- Two in each robot, 600 a year.
- Takes two of the four M4 screws that clamp a small servo motor to its plate. The screws come from the front, and nobody can hold a nut behind.
- Datum: motor axis and the rear face of its flange.
- Flange: 60 mm square, 8 mm thick, plain 4.5 mm holes at (±24.75, ±24.75) mm.
- Behind the flange the motor is 60 mm square, but its four corners are cut back to 21 mm from both centre lines, with a 3 mm root radius.
- It goes in from the side once the motor is against its plate, before both enter the housing, and moves with the motor when the belt is tensioned.
- Each screw clamps with 2 kN.
- A housing wall stands 36 mm from the motor's axis.

Two loose nuts would spin, so I join them in one flat bar that the motor's own shape keeps from turning. An ear reaches into each open corner and carries a thread. A back strip, 0.5 mm outside the motor's flank, ties the two ears together.

The ears begin 21.25 mm from the centre lines, 0.25 mm clear of the body, and their inner corners have a 3.2 mm radius to pass its root. The back is 4 mm wide and ends at 34.5 mm, inside the wall at 36.

Laser-cut S235 suits the outline; only the two M4 threads are added. At 4 mm thick each has nearly six turns. The roots of the thread fill about 60% of the cylinder π × 4 × 4 = 50 mm², so 2 kN over 30 mm² is 67 MPa in the thread. S235 yields in shear at about 135 MPa, so mild steel is enough. Zinc plating protects it.

CAD program (FreeCAD, mm):

```python
"""Nut bar. Lies behind the motor's flange with an ear in two of its open corners, so that the screws are worked from the front alone.

The origin is on the motor's axis; the rear face of the flange is at z = 4, and the bar reaches back from it to z = 0."""

import math
import FreeCAD as App
import Part
from FreeCAD import Vector

NUT_BAR_T, NUT_BAR_EAR = 4, 3.5  # thickness and width of its back; from a thread's axis to the edges in the motor's flute
SMALL_W = 60
SMALL_PCD = 70


def tapped(size, depth, place):
    """A tapped hole, through, up from the given place."""
    return Part.makeCylinder(size / 2, depth, place)


def outline(points, height):
    """A closed outline, extruded from z = 0; the third number gives a corner its own radius."""
    corners = [Vector(x, y, 0) for x, y, r in points]
    shape = Part.Face(Part.makePolygon([*corners, corners[0]])).extrude(Vector(0, 0, height))
    for x, y, r in points:
        middle = Vector(x, y, height / 2)
        shape = shape.makeFillet(r, [e for e in shape.Edges if e.CenterOfMass.distanceToPoint(middle) < 0.001])
    return shape


hole = SMALL_PCD / 2 * math.cos(math.radians(45))
ear, end, back = hole - NUT_BAR_EAR, SMALL_W / 2 - 0.5, SMALL_W / 2 + 0.5
half = [(ear, back, 1), (ear, ear, 3.2), (end, ear, 1), (end, back + NUT_BAR_T, 5)]
bar = outline([*half, *[(-x, y, r) for x, y, r in half[::-1]]], NUT_BAR_T)
for x in (hole, -hole):
    bar = bar.cut(tapped(4, NUT_BAR_T, Vector(x, hole, 0)))

result = bar
Part.show(result)
```
